At each corner of a bin gripper hangs a guide pin, outside the gripper's sheet-metal tray. This part holds the pin and ties tray and cover together. Measured from the pin's axis, inward along the corner's diagonal:

- Pin: 15 mm across, 84 mm long, hanging from this part's underside by an M8 stud.
- The tray's floor, 2 mm aluminium, begins 13.4 mm from the axis, its upper face level with the pin's top.
- The cover, 1.5 mm aluminium, lies 21.5 mm above that floor.
- The tray's floor is free up to 65 mm from the axis, but for a bin switch 30.4 mm inward and 14.1 mm to one side of the diagonal, left or right by the corner. Its hexagon, 12 mm across flats and 3 mm high, lies on the floor and may stop at any angle. Both sheets can be drilled to suit.
- Nothing may stand out beyond the pin's own outline, as the gripper passes through narrow columns.
- A swinging load pushes the pin's tip sideways with 40 N.
- 4,000 a year.

The pin hangs clear of the tray, so its holder has to reach inward and grip the floor some way back. I use a solid bar of 6061, milled to 15 wide and 60 long with round ends, and to 13 wide further in; the outer end matches the pin and adds nothing to the outline.

It is 21.5 high, exactly the space between tray and cover, so it is also the post that the cover is screwed to. That height gives the M8 stud plenty of thread.

Two M4 threads at 28 and 45 mm hold the bar to the floor. The tip's 40 N at 84 mm make 3.4 Nm, and the worst push is across the bar, which then tilts over its long edge, 6.5 mm from the screws. They share 3,360 / 6.5 = 517 N, little for two M4. Both holes go right through, and the rear one takes the cover's screw from above.

A bar 15 wide all along is too wide beside the bin switch: it leaves 14.1 - 7.5 = 6.6 mm from the switch's axis, and the hexagon's corners reach 6.9 mm, so they can foul it by 0.3 mm. So a 10 mm cutter runs in on both sides from 20 mm inward, and from 23 mm to its inner end the bar is 13 wide, which clears the corners by 0.7 mm; the switch is tightened before the bar goes on.

The model, in FreeCAD:

```python
"""Corner bar."""

import FreeCAD as App
import Part
from FreeCAD import Vector

GRIP_H = 23.5
GRIP_T = 2
PIN_D = 15
BAR_HOLES = (28, 45)
NARROW_W, NARROW_X, CUTTER_D = 13, 23, 10  # the bar's width beside the bin switch, and where the cutter reaches it


def slots(centres, length, width):
    r = width / 2
    faces = []
    for x, y in centres:
        x0, x1 = x - length / 2, x + length / 2
        edges = [
            Part.LineSegment(Vector(x0, y - r, 0), Vector(x1, y - r, 0)).toShape(),
            Part.Arc(Vector(x1, y - r, 0), Vector(x1 + r, y, 0), Vector(x1, y + r, 0)).toShape(),
            Part.LineSegment(Vector(x1, y + r, 0), Vector(x0, y + r, 0)).toShape(),
            Part.Arc(Vector(x0, y + r, 0), Vector(x0 - r, y, 0), Vector(x0, y - r, 0)).toShape(),
        ]
        faces.append(Part.Face(Part.Wire(edges)))
    return faces


def holes(centres, d, start, end):
    return [Part.makeCylinder(d / 2, end - start, Vector(x, y, start)) for x, y in centres]


MIDDLE = [(0, 0)]

height = Vector(0, 0, GRIP_H - GRIP_T)
bar = slots([(BAR_HOLES[1] / 2, 0)], BAR_HOLES[1], PIN_D)[0].extrude(height)
sides = [(NARROW_X + BAR_HOLES[1] / 2, s * (NARROW_W + CUTTER_D) / 2) for s in (-1, 1)]  # the switch is left or right by the corner
bar = bar.cut([face.extrude(height) for face in slots(sides, BAR_HOLES[1], CUTTER_D)])
bar = bar.cut(holes(MIDDLE, 8, 0, GRIP_H))
bar = bar.cut(holes([(x, 0) for x in BAR_HOLES], 4, 0, GRIP_H))

result = bar.removeSplitter()
Part.show(result)
```
